Inside a spraying drone, the flight controller and its small receivers need a flat shelf above the power board. Four posts carry it, with flat tops 8.6 mm across and M3 threads, at 20 mm either side and 80 mm fore and aft of the centre. The boxes are taped on, are up to 65 mm wide and weigh up to 0.3 kg together, with shocks of 2 g. Their signal leads come up from below on both sides of them. Bare battery terminals lie underneath, so the shelf must not conduct. The compartment is closed and dry, and the yearly need is 3,000.

An insulating sheet meets the main demand: a lead or terminal that touches the shelf cannot short. Phenolic laminate, 2 mm thick, is cut flat in one operation and needs no tool of its own.

The plate is 100 mm wide and 172 mm long, and narrows to 56 mm at its ends, where only the screws need it. Four 3.4 mm holes take the M3 screws.

Four slots, 30 x 7 mm, bring the leads up. They leave 73 mm between them for the 65 mm boxes.

At 2 g the boxes press with 0.3 x 9.81 x 2 = 6 N. Placed at mid-span, this bends the plate there with 3 N x 80 mm = 0.24 N m, and its full 100 mm width sees about 3.6 MPa. Beside the slots the stress is no higher.

CAD program (CadQuery, mm):

```python
"""Controller plate."""

import cadquery as cq

SIDES = (1, -1)
PLATE_SCREWS = [(sx * 20, sy * 80) for sx in SIDES for sy in SIDES]
PLATE_T = 2

plate = (
    cq.Workplane("XY")
    .polyline([(28, -86), (50, -55), (50, 55), (28, 86), (-28, 86), (-50, 55), (-50, -55), (-28, -86)])
    .close()
    .extrude(PLATE_T)
    .edges("|Z and (<Y or >Y)")
    .fillet(5)
    .edges("|Z and (<X or >X)")
    .fillet(8)
)
plate = (
    plate.faces(">Z")
    .workplane(origin=(0, 0, 0))
    .pushPoints(PLATE_SCREWS)
    .hole(2 * 1.7)
)
plate = (
    plate.faces(">Z")
    .workplane(origin=(0, 0, 0))
    .rarray(80, 56, 2, 2)
    .slot2D(30, 7, 90)  # signal leads come up here
    .cutThruAll()
)

result = plate
```
